- Insulator that holds a 10 kV connection strap off an earthed steel beam. It stands out level from the beam's front face, which is the datum.
- Foot: an M10 stud stands 25 out of the beam. Round its root are a nut and washer, 9.3 high together and 18.5 over corners.
- Head: a copper strap 30 wide, held by an M10 bolt. The strap's insulating sleeve, 1 thick, has a window 22 wide here, so that post and washer bear on bare copper. Next to the post, a cable lug's bolt head and washer stand 8.4 behind the strap, toward the beam.
- Bare live metal needs 120 mm of air to the beam.
- Brass M10 inserts, 18 across, are available: 32 long for the foot, 50 long with a rounded nose for the live end.
- Load: a cable hangs with 250 N, its line 7 in front of the post's head.
- Tests: 35 kV, and 75 kV impulse. Dusty indoor air, cleaned yearly.
- 900 a year.

Air distance sets the length. At 130, the lug's bolt head is still 130 − 8.4 = 121.6 from the beam.

Dust makes the surface path matter as well. Eight grooves, 8 deep at 12 pitch, add about 90 mm to the 129 of a plain cylinder. Their sides slope by 14°, so a mould split along the axis releases them. Epoxy is gelled under pressure round the two inserts, which suits 900 a year.

- **Diameter 52, 36 in the grooves.** At the lowest groove, where the foot insert also takes out the middle, the cable gives 250 × 115 / 4290 = 7 MPa.
- **Recess 22 × 10 in the foot.** It swallows nut and washer, so the foot stands flat on the beam. The stud still has 15 mm of thread in the insert.
- **Between the inserts** lie 38 mm of solid resin: 75 / 38 = 2 kV/mm on average at impulse.
- **Head:** the resin stops 1 short of the insert's face, so the strap clamps on brass and its sleeve has room.

CAD program (build123d, mm):

```python
"""HV post. Ribbed between two plain collars.

Drawn upright: the beam's front face is z = 0, and z runs outward to the strap.
"""

from build123d import *

INSERT_D = 18
INSERT_L = 32
INSERT_BACK_R = 2
INSERT = (INSERT_L, INSERT_BACK_R)
INSERT_GROOVE_D, INSERT_GROOVE_W, INSERT_GROOVE_AT = 15, 4, 16
HV_POST_D, HV_POST_L = 52, 130  # a cable lug's bolt head behind the strap stays 120 from the beam
POST_GROOVES, POST_RIB_PITCH, POST_GROOVE_W, POST_GROOVE_DEPTH, POST_RIB_DRAFT, POST_RIB_R = 8, 12, 8, 8, 14, 1.5  # 235 of creepage, from the head insert's edge over the face and down to the beam
POST_EDGE_R, INSERT_PROUD = 5, 1
POST_RECESS_D, POST_RECESS_H = 22, 10  # in an HV post's foot, over the nut of its stud
ELECTRODE = (50, 6)  # length and nose radius of an HV post's live insert, which draws the field in from the surface
ON = (Align.CENTER, Align.CENTER, Align.MIN)
UNDER = (Align.CENTER, Align.CENTER, Align.MAX)
UP = (0, 0, 1)
DOWN = (0, 0, -1)
REAR = (0, 1, 0)
RIGHT = (1, 0, 0)


def facing(point, way, x_dir=None):
    """A place whose z points along way."""
    return Plane(origin=point, z_dir=way, x_dir=x_dir or (REAR if way[0] else RIGHT)).location


def insert_body(length, back_r, shallower=0):
    """Its knurl and its groove key it in the resin; its face is z = 0."""
    with BuildPart() as body:
        Cylinder(INSERT_D / 2, length, align=UNDER)
        fillet(body.edges().sort_by(Axis.Z)[0], back_r)
        with BuildSketch(Plane.XY.offset(shallower - INSERT_GROOVE_AT)):
            Circle(INSERT_D)
            Circle(INSERT_GROOVE_D / 2, mode=Mode.SUBTRACT)
        extrude(amount=-INSERT_GROOVE_W, mode=Mode.SUBTRACT)
    return body.part


def post_seats(length, sunk=0):
    """The faces of a post's two inserts: foot, head."""
    return [facing((0, 0, sunk), DOWN), facing((0, 0, length), UP)]


def post(d, length, head=INSERT, sunk=0):
    rooms = insert_body(*INSERT), insert_body(*head)
    with BuildPart() as insulator:
        Cylinder(d / 2, length - INSERT_PROUD, align=ON)
        fillet(insulator.edges().filter_by(GeomType.CIRCLE), POST_EDGE_R)
        for room, seat in zip(rooms, post_seats(length, sunk)):
            with Locations(seat):
                add(room, mode=Mode.SUBTRACT)
    return insulator.part


middle, ribbed = (HV_POST_L - INSERT_PROUD) / 2, POST_GROOVES * POST_RIB_PITCH
with BuildPart() as insulator:
    add(post(HV_POST_D, HV_POST_L, ELECTRODE, POST_RECESS_H))
    Cylinder(POST_RECESS_D / 2, POST_RECESS_H, align=ON, mode=Mode.SUBTRACT)
    with BuildSketch(Plane.XZ):
        with Locations(((HV_POST_D - POST_GROOVE_DEPTH) / 2, middle)), GridLocations(0, POST_RIB_PITCH, 1, POST_GROOVES):
            Trapezoid(POST_GROOVE_W, POST_GROOVE_DEPTH, 90 - POST_RIB_DRAFT, rotation=90)
    revolve(axis=Axis.Z, mode=Mode.SUBTRACT)
    rims = insulator.edges().filter_by(GeomType.CIRCLE).filter_by_position(Axis.Z, middle - ribbed / 2, middle + ribbed / 2)
    fillet([rim for rim in rims if rim.radius > POST_RECESS_D / 2], POST_RIB_R)

result = insulator.part
```
